- Hardpoint in the underside of a foam wing, where a boom with two lift motors and half the tail is clamped on.
- Datum: the plate's centre, flush with the wing's underside; x along the span, y forward.
- Two plywood ribs, 3 thick, stand over it with their middles at x ±22.5. Each has tabs 16 wide and 3 long, pointing down at y 15 and -30.
- The clamp below has M3 screws at x ±14.5, y ±48. Its feet there are 38 × 16; between them it is 24 wide.
- The screws go in from below; nobody can reach above the plate once the wing is closed.
- Load in hover: one motor pulling 15 N at 320 from the centre while the other stands still.
- Worst load: the tail pressing down at 820 behind the centre, with full elevator at 25 m/s. It gives 0.105 m² × 383 Pa × 0.6 = 24 N, so 12 N on each boom.
- The lower face meets dew and wet grass.
- 40 a year.

One motor alone presses the near end of the clamp into the wing and pulls on the far screw row with 15 × 272/96 = 43 N, or 21 N a screw. The tail pulls harder: it loads the rear row with 12 × 868/96 = 109 N, or 54 N a screw. Foam would crush under it, so the plate hands it to the ribs.

It is 48 × 116 in 3 mm birch plywood, which puts its long edges flush with the ribs' outer faces. Each screw stands 8 mm from a rib's middle. Taking a strip 16 mm wide, the bending stress is 54 × 8/24 = 18 MPa. Birch plywood this thin bears about 60 MPa along its face grain but only about 10 MPa across it, so the plate must be cut with its face grain running from rib to rib; with the grain lengthwise it would break.

The 4.2 mm holes take tee nuts from above. Their flanges bear on the inner face, so the screws pull them tighter and no one has to hold them. Four edge notches, 3 deep and 16.3 long, seat the ribs' tabs and fix the plate's place while the glue sets.

A hole 18 × 64 in the middle saves weight where no screw pulls. The outer face still needs varnish against damp.

CAD program (OpenSCAD, mm):

```openscad
// Boom plate.

$fn = 96;

PLY = 3;
SEAT = 0.15;  // on each side of what goes into a printed or laser-cut seat
CORNER = 3;  // corner radius of the lightening hole
TEE_M3 = [3, 4.2, 10, 1, 2.8];
TAB = 16;
PLATE_W = 48;
PLATE_L = 116;
BOLT_Y = 48;
RIB_TABS = [15, -30];
CLAMP_X = 14.5;
SADDLE_W = 24;
CAP_L = 16;

module hardpoint() {
    difference() {
        square([PLATE_W, PLATE_L], center = true);
        for (side = [1, -1], y = RIB_TABS)
            translate([side * PLATE_W / 2, y])
                square([2 * PLY, TAB + 2 * SEAT], center = true);
    }
}

module rounded_rectangle(width, length, radius) {
    offset(r = radius)
        square([width - 2 * radius, length - 2 * radius], center = true);
}

linear_extrude(height = PLY)
    difference() {
        hardpoint();
        for (x = [-CLAMP_X, CLAMP_X], y = [-BOLT_Y, BOLT_Y])
            translate([x, y])
                circle(d = TEE_M3[1]);
        rounded_rectangle(SADDLE_W - 6, 2 * (BOLT_Y - CAP_L), CORNER);  // lightening hole
    }
```
